The mount between a motor's rear bracket and its encoder board. Distances run back from the bracket's face; angles are seen from behind, from the right.

- Bracket: bore 70, open to a greased bearing; M4 threads on an 84 circle at 30°, 150° and 255°
- Rotating stub: 14 across, ending at 3.3, with a 22 mm collar up to -6
- Board: 66 across, underside at 6, with a sensor 1.2 high at its centre; M3 screws on a 58 circle at 90°, 200° and 340°
- Cover over it all: bore 96.4, sealed at its foot by an O-ring 96 x 2 round this piece
- Sensor centred on the stub, and always refitted at the same angle
- Grease kept from the board
- About 100 °C
- 400 a year

Centring decides the encoder's accuracy, so this is a turned part in 6061 aluminium, with both registers concentric. A spigot of 69.95 mm, 4 long, enters the bracket's bore. At the other end a rim 2 mm high, 66.2 inside, takes the board with 0.1 all round.

The body is 6 mm thick, which puts the board at its height, and 96 across, so its edge carries the O-ring. A 3 mm web closes the bore except for a 15 mm hole round the stub. That leaves a 0.5 mm gap, narrow enough to hold back the bearing's grease, and the web clears the collar by 2 mm. Above it a 50 mm bore gives the sensor room.

The screw holes follow the uneven angles of bracket and board, so each joint goes together one way only. The M3 threads run through 10 mm of solid metal.

The part in OpenSCAD (millimetres):

```openscad
// Encoder base.

$fn = 192;
eps = 0.01;

CLEAR_4 = 4.5;
EDGE = 0.5;
TAIL_NOSE_D = 14;
BOSS_BORE_D = 70;
BASE_D = 96;
BASE_T = 6;
BASE_PCD = 84;
BASE_SPIGOT_H = 4;
BASE_BORE_D = 50;
BASE_ANGLES = [30, 150, 255];  // uneven, so that the base goes on one way only and the stored pole angle holds
BASE_WEB_T = 3;
BASE_GAP_D = TAIL_NOSE_D + 1;  // a gap seal round the tail shaft keeps the bearing's grease from the board
BASE_RIM_D = 72;
BASE_RIM_H = 2;
BASE_PLAY = 0.05;
BOARD_D = 66;
BOARD_PLAY = 0.2;
BOARD_PCD = 58;
BOARD_ANGLES = [90, 200, 340];  // uneven, so that the board goes on one way only
BOARD_HOLE_D = 3;

BASE_SPIGOT_D = BOSS_BORE_D - BASE_PLAY;
BOARD_SEAT_D = BOARD_D + BOARD_PLAY;
BASE_TOP = BASE_T + BASE_RIM_H;

// (radius, z) corners, from front to rear
BASE_OUTSIDE = [
    [BASE_SPIGOT_D / 2 - EDGE, -BASE_SPIGOT_H],
    [BASE_SPIGOT_D / 2, -BASE_SPIGOT_H + EDGE],
    [BASE_SPIGOT_D / 2, 0],
    [BASE_D / 2, 0],
    [BASE_D / 2, BASE_T - EDGE],
    [BASE_D / 2 - EDGE, BASE_T],
    [BASE_RIM_D / 2, BASE_T],
    [BASE_RIM_D / 2, BASE_TOP]
];
BASE_INSIDE = [
    [BASE_GAP_D / 2, -BASE_SPIGOT_H],
    [BASE_GAP_D / 2, BASE_WEB_T - BASE_SPIGOT_H],
    [BASE_BORE_D / 2, BASE_WEB_T - BASE_SPIGOT_H],
    [BASE_BORE_D / 2, BASE_T],
    [BOARD_SEAT_D / 2, BASE_T],
    [BOARD_SEAT_D / 2, BASE_TOP - EDGE],
    [BOARD_SEAT_D / 2 + EDGE, BASE_TOP]
];

function reversed(points) = [for (i = [len(points) - 1 : -1 : 0]) points[i]];

// The solid between two profiles that run from front to rear.
module turned(outside, inside) {
    rotate_extrude()
        polygon(concat(outside, reversed(inside)));
}

// Through holes of diameter d on a pitch circle.
module holes(d, pcd, angles) {
    for (a = angles)
        rotate([0, 0, a])
            translate([pcd / 2, 0, -BASE_SPIGOT_H - eps])
                cylinder(d = d, h = BASE_SPIGOT_H + BASE_TOP + 2 * eps);
}

module base() {
    difference() {
        turned(BASE_OUTSIDE, BASE_INSIDE);
        holes(CLEAR_4, BASE_PCD, BASE_ANGLES);
        holes(BOARD_HOLE_D, BOARD_PCD, BOARD_ANGLES);
    }
}

base();
```
